- Four of these stand between the floor and top plates of a cross-shaped frame and form the sides of its four sockets. Each closes one corner between two sockets.
- Datum: the frame's vertical axis, with sockets along x and y.
- The plates are 62 mm apart and their tips end at 240 mm. Near the tips they are about 89 mm wide.
- Each socket takes an arm 60 mm wide that starts 95 mm from the axis. It should have about 0.5 mm each side.
- A 13.8 mm pin crosses each socket at 180 mm, 30 mm above the floor.
- A hub 90 mm in diameter stands in the middle. Along the diagonal, an air manifold starts at 129 mm.
- An arm presses on the floor at its socket's mouth with 10.7 kN, and its tail pulls on the floor 120 mm further in with 8 kN.
- 480 a year, for outdoor use.

One strip can form the side of two neighbouring sockets if it runs in along one, crosses the corner diagonally and runs out along the other. That takes two 45 degree bends and leaves no corner joint to weld.

It is 4 mm S355, laser-cut, bevelled near its ends and folded with a 4 mm inside radius. The legs' inner faces lie 30.5 mm from the socket's centre line, which makes the socket 61 mm wide. The bends end 94.4 mm from the axis, just before the arm begins. On the diagonal the wall lies between 86 and 90 mm, clear of both hub and manifold.

The strip is 62 mm high and ties the two plates together, so they share the arm's load. Its ends stop at 238 mm, 2 mm inside the tips, which leaves room to weld round them. The plates also project about 10 mm beyond the wall there for the outer weld. A plain fillet isn't enough at the mouth: the arm leaves no room for a bead inside the socket, and its 10.7 kN pulls the floor off the walls and opens a one-sided fillet from its root. So the last 40 mm of each leg has a 45 degree bevel on its top and bottom edges, on the side away from the socket. It goes 3 mm deep and leaves a 1 mm land, so that the leg can be welded right through to both plates from outside. Each leg has a 14.5 mm hole for the pin.

The model, in CadQuery:

```python
"""Bay wall."""

import math
import cadquery as cq

ARM = 60
SOCKET_PIN_X = 180
PIN_HOLE = 14.5
SOCKET, SOCKET_W = 62, 61                # height and width inside
WALL_T, WALL_R, WALL_END = 4, 4, 238
BAY_WALL = 90                            # outer face of the diagonal walls
BEVEL_L, BEVEL_LAND = 40, 1              # at the sockets' mouths the wall is welded right through


def wall_path(t):
    """Line in the wall round the bay between +x and +y, at the depth t from its socket side."""
    side = SOCKET_W / 2 + t
    knee = (BAY_WALL - WALL_T + t) * math.sqrt(2) - side
    return [(WALL_END, side), (knee, side), (side, knee), (side, WALL_END)]


inside, outside = wall_path(0), wall_path(WALL_T)
wall = cq.Workplane("XY").polyline(inside + outside[::-1]).close().extrude(SOCKET)
for path, r in ((inside, WALL_R + WALL_T), (outside, WALL_R)):
    for x, y in path[1:3]:
        wall = wall.edges(cq.selectors.NearestToPointSelector((x, y, SOCKET / 2))).fillet(r)

outer, bevel = SOCKET_W / 2 + WALL_T, WALL_T - BEVEL_LAND
for plane, outward in (("XZ", -1), ("YZ", 1)):
    pin_hole = (
        cq.Workplane(plane)
        .center(SOCKET_PIN_X, ARM / 2)
        .circle(PIN_HOLE / 2)
        .extrude(outward * SOCKET)
    )
    bevels = (                           # bevels on the side away from the socket
        cq.Workplane(plane)
        .workplane(offset=outward * WALL_END)
        .polyline([(outer - bevel, 0), (outer, 0), (outer, bevel)]).close()
        .polyline([(outer, SOCKET - bevel), (outer, SOCKET), (outer - bevel, SOCKET)]).close()
        .extrude(BEVEL_L, both=True)
    )
    wall = wall.cut(pin_hole).cut(bevels)

result = wall
```
